This is one of the long members along the foot of a tube-cutting machine's welded bed. Coordinates in mm: x along the bed, y across from the tube's axis, z from the floor.

- Runs from x = -2780 to 2160, where the next length is welded on.
- Side panels lie against y = -536; ten cross members, 120 square, weld to it at y = -416, and two outriggers, 120 square, at y = -536, x = 0 and 370. Underside at z = 150, top at 270.
- M24 levelling studs enter 35 mm from below at x = -2720, -1130, 0, 370 and 1770, y = -476. They screw through tapped foot plates, 100 x 70 x 20, welded to the underside.
- M6 panel screws at z = 222: x = -2660, -2175, -1690, -1205, -720, 792.5, 1222.5, 1652.5, 2082.5.
- M6 screws from above for cable troughs, y = -500: x = -2670, -1630, -1420, -680, 687, 1670; and for a chain end, y = -440: x = -1566, -1548.
- A passing carriage puts 2 kN on it anywhere between feet.
- Two brackets, 20 thick, weld to its top and outer face at x = -588 and 588. The machine's hood and cabinet, about 500 kg, hang on them: 2.5 kN each, some 0.2 m outside the sill's middle.
- 60 a year.

The neighbours fix a 120 mm square outline, 4,940 mm long. Standard S235 box section fills it, welds well to the cross members, and needs only sawing, drilling and tapping.

The wall is 8 mm. Over the longest gap between its own feet, 1,590 mm, 2 kN at the middle gives a moment of 2,000 x 1,590 / 4 = 0.8 kN m. On a section modulus of about 116 cm³ that is 7 MPa, with roughly 0.1 mm of sag. The moment is greatest where a carriage passes the bracket at x = -588, between the feet at -1130 and 0: 4,500 x 542 x 588 / 1,130 = 1.3 kN m, or 11 MPa, again with roughly 0.1 mm of sag. The bracket's twist adds under 3 MPa of shear. Stiffness counts here, not strength. The same wall gives the M6 screws 8 mm of thread, so no nuts are needed inside a closed tube.

The stud holes are 25 mm and go through the lower wall only, which lets the M24 studs rise inside as the machine is levelled. The nine panel holes are in the outer wall and the eight trough and chain holes in the top.

The model, in OpenSCAD:

```openscad
/* Near left sill. x is as in the brief; y and z start from the middle of the section, which lies at y = -476 and z = 210 there. */

$fn = 96;
eps = 0.1;

COLUMN_X = 185;
SHEET = 2;
CAB_HALF = 600;
BED_LEFT = -2780;
BED_HALF = 540;
STRIP_SCREW_Z = 222;
PANELS = [[5, 485], [4, 430]];  // outfeed, infeed: screws, their pitch
PANEL_X = [[BED_LEFT + 1090], [for (k = [0:3]) CAB_HALF + 1675 * (k + 0.5)]];
SILL = 120;
SILL_WALL = 8;
SILL_LOW = 150;
SILL_OUT = BED_HALF - 2 * SHEET;
SILL_Y = SILL_OUT - SILL / 2;
FOOT_PITCH = 1770;
COLUMN_FEET = [COLUMN_X - 185, COLUMN_X + 185];
FEET_X = concat([-2720, -1130], [for (k = [1:4]) FOOT_PITCH * k]);
CHAIN_Y = -440;
CHAIN_H = 40;
CHAIN_R = 75;
CHAIN_PITCH = 100;
CHAIN_SCREWS = [9, 27];
TROUGH_SCREW_Y = -500;
CARRIAGE_X = [6832, -2425];  // X1, X2
TRAVEL = [[-6100, 220], [0, 1900]];  // each ends on its own side of the beam, so the carriages cannot meet
CHAIN_ARM_X = -100;

start = BED_LEFT;
stop = 2160;

function row(count, pitch, middle = 0) =
    [for (k = [0:count - 1]) middle + pitch * (k - (count - 1) / 2)];

function inward(axis) = TRAVEL[axis][CARRIAGE_X[axis] < 0 ? 1 : 0];
function outward(axis) = TRAVEL[axis][CARRIAGE_X[axis] < 0 ? 0 : 1];

// Where the chain is fixed, and where it bends; a link stays straight at both ends of the travel.
function chain_fixed(axis) =
    CARRIAGE_X[axis] + CHAIN_ARM_X + (TRAVEL[axis][0] + TRAVEL[axis][1]) / 2;
function chain_bend(axis) =
    CARRIAGE_X[axis] + CHAIN_ARM_X + sign(CARRIAGE_X[axis]) * CHAIN_PITCH + outward(axis) / 2;

function chain_screws(axis) =
    [for (x = CHAIN_SCREWS) [chain_fixed(axis) - sign(CARRIAGE_X[axis]) * x, CHAIN_Y]];

// The low trough guides the lower run; the raised one carries the upper run beyond the fixed end.
function trough_span(axis, raised) =
    let (
        side = sign(CARRIAGE_X[axis]),
        fixed = chain_fixed(axis),
        ends = raised
            ? [CARRIAGE_X[axis] + CHAIN_ARM_X + inward(axis) - side * 45, fixed - side * 55]
            : [fixed - side * 45,
               chain_bend(axis) + outward(axis) / 2 + side * (CHAIN_R + CHAIN_H + 30)]
    )
    [min(ends), max(ends)];

function trough_screws(axis, raised) =
    let (
        span = trough_span(axis, raised),
        length = span[1] - span[0],
        count = max(2, ceil(length / 1000))
    )
    [for (x = row(count, (length - 200) / (count - 1), (span[0] + span[1]) / 2))
        [round(x), TROUGH_SCREW_Y]];

feet = concat(FEET_X, COLUMN_FEET);
screws = [for (i = [0:1]) for (at = PANEL_X[i]) for (x = row(PANELS[i][0], PANELS[i][1])) at + x];
on_top = [for (axis = [0:1])
    each concat(chain_screws(axis), trough_screws(axis, false), trough_screws(axis, true))];

// Cylinders at those points that lie along this sill, over a span in z.
module holes(d, span, points) {
    for (p = points)
        if (start < p[0] && p[0] < stop)
            translate([p[0], p[1], span[0] - eps])
                cylinder(d = d, h = span[1] - span[0] + 2 * eps);
}

module rounded_square(size, r) {
    offset(r = r) square(size - 2 * r, center = true);
}

module box_tube(size, wall, span) {
    translate([span[0], 0, 0])
        rotate([90, 0, 90])
            linear_extrude(height = span[1] - span[0])
                difference() {
                    rounded_square(size, 2 * wall);
                    rounded_square(size - 2 * wall, wall);
                }
}

difference() {
    box_tube(SILL, SILL_WALL, [start, stop]);
    holes(25, [-SILL / 2, 0], [for (x = feet) [x, 0]]);
    rotate([90, 0, 0])
        holes(6, [0, SILL / 2], [for (x = screws) [x, STRIP_SCREW_Z - SILL_LOW - SILL / 2]]);
    holes(6, [0, SILL / 2], [for (p = on_top) [p[0], p[1] + SILL_Y]]);
}
```
